An oil-free compressor has a piston that rocks with its connecting rod, without a wrist pin. Design rod and piston base as one part. Heights are from the crank bearing's centre.

- Crank bearing: 55 mm outside, 10 mm wide. It slides in sideways after the rod is in place, and must then be gripped without play. A key reaches in from one side, below the bearing.
- Crank throw: 8 mm. The valve plate is 82 mm above the shaft's axis.
- Cylinder: 65 mm bore. The rod is lowered, eye first, through a 66 mm opening.
- On top go a sealing cup and its retainer, 6 mm high together, held by one central M6 x 16 countersunk screw. The cup's flat underside is 63.3 mm across, and it touches the bore 4 mm above its seat.
- Load: 2,850 N down on the piston, up to 1,750 times a minute.
- 40,000 a year.

Low moving mass and a complex shape point to die-cast aluminium A380, with only the eye, its slit, the screw holes and the pinch screw's seat machined.

The piston's seat is at 66.8 mm. At the top of the stroke that leaves 82 - 8 - 6 - 66.8 = 1.2 mm under the valve plate, room for the piston to rock. The seat disc is 63.2 mm across, so it supports the cup's flange and stays clear of the bore at the full 6.5 degrees of tilt.

The eye's wall is 4 mm. Its outside is then 63 mm, which still passes the 66 mm opening. A 1.5 mm slit lets the bearing slide in, and an M4 pinch screw below draws the eye shut on it.

The shank is a cross of web and rib, 24 mm deep in the plane in which the rod swings. Its 125 mm2 carries 2,850 N at 23 MPa. Under the disc, a boss has 12 mm of thread, of which the M6 screw uses 10.

The part in OpenSCAD (millimetres):

```openscad
// Rod.

$fn = 192;

THROW = 8;
TOP_GAP = 1.2;
DECK = 82;
BIG_END = [35, 55, 10];
EYE_T = 4;
// an M4 screw draws the rod's eye shut
SLIT = 1.5;
PINCH_Z = -32.5;
PINCH_Y = -13.5;
PINCH_W = 8;
PISTON_H = 6;
PISTON_Z = DECK - TOP_GAP - THROW - PISTON_H;
PINCH_END = 11;
PINCH_FACE = PINCH_Z + 3.9;

stock = 0.5;
half = BIG_END[2] / 2;
r = BIG_END[1] / 2;
eps = 0.01;

// a web and a rib
module shank() {
    translate([0, 0, r - 3])
        linear_extrude(PISTON_Z - r)
            offset(r = -1.2) offset(delta = 1.2)
                polygon([
                    [half - 0.5, -2], [half - 0.5, 2], [2.4, 2.2], [2, 12],
                    [0, 12.1], [-2, 12], [-2.4, 2.2], [0.5 - half, 2],
                    [0.5 - half, -2], [-2.4, -2.2], [-2, -12], [0, -12.1],
                    [2, -12], [2.4, -2.2],
                ]);
}

module eye() {
    rotate([0, 90, 0])
        rotate_extrude()
            polygon([
                [0, -half], [r + EYE_T - 0.2, -half], [r + EYE_T, 0],
                [r + EYE_T - 0.2, half], [0, half],
            ]);
}

// lug for the pinch screw
module lug() {
    length = PINCH_END - PINCH_Y + stock;
    height = 14;
    corner = 0.8;

    translate([0, (PINCH_END + PINCH_Y - stock) / 2, PINCH_Z + 3])
        hull()
            for (side = [0, 1], y = [-1, 1], z = [-1, 1])
                mirror([side, 0, 0])
                    translate([0, y * (length / 2 - corner), z * (height / 2 - corner)])
                        rotate([0, 90, 0])
                            cylinder(h = PINCH_W / 2, r1 = corner, r2 = corner - PINCH_W / 2 * tan(1.5));
}

module piston() {
    rotate_extrude()
        polygon([
            [0, PISTON_Z - 19], [4, PISTON_Z - 18], [6, PISTON_Z - 15], [6, PISTON_Z - 9], [8, PISTON_Z - 7],
            [17, PISTON_Z - 4.2], [31.4, PISTON_Z - 2.5], [31.6, PISTON_Z], [0, PISTON_Z],
        ]);
}

module rod() {
    difference() {
        union() {
            shank();
            eye();
            lug();
            piston();
        }

        rotate([0, 90, 0]) cylinder(h = 2 * BIG_END[2], r = r, center = true);
        translate([0, 0, PISTON_Z - 12]) cylinder(h = 12 + eps, d = 6);
        translate([0, 0, PISTON_Z - 15]) cylinder(h = 15 + eps, d = 5);

        // seat of the screw's head
        translate([-PINCH_W, PINCH_Y - 2, PINCH_FACE - 10]) cube([2 * PINCH_W, 2, 10]);
        translate([0, PINCH_Y - eps, PINCH_Z]) rotate([-90, 0, 0]) cylinder(h = -PINCH_Y + eps, d = 4.5);
        translate([0, -eps, PINCH_Z]) rotate([-90, 0, 0]) cylinder(h = PINCH_END + 2 * eps, d = 4);
        translate([-PINCH_W, -SLIT / 2, PINCH_Z - 10]) cube([2 * PINCH_W, SLIT, 10 - PINCH_Z]);
    }
}

rod();
```
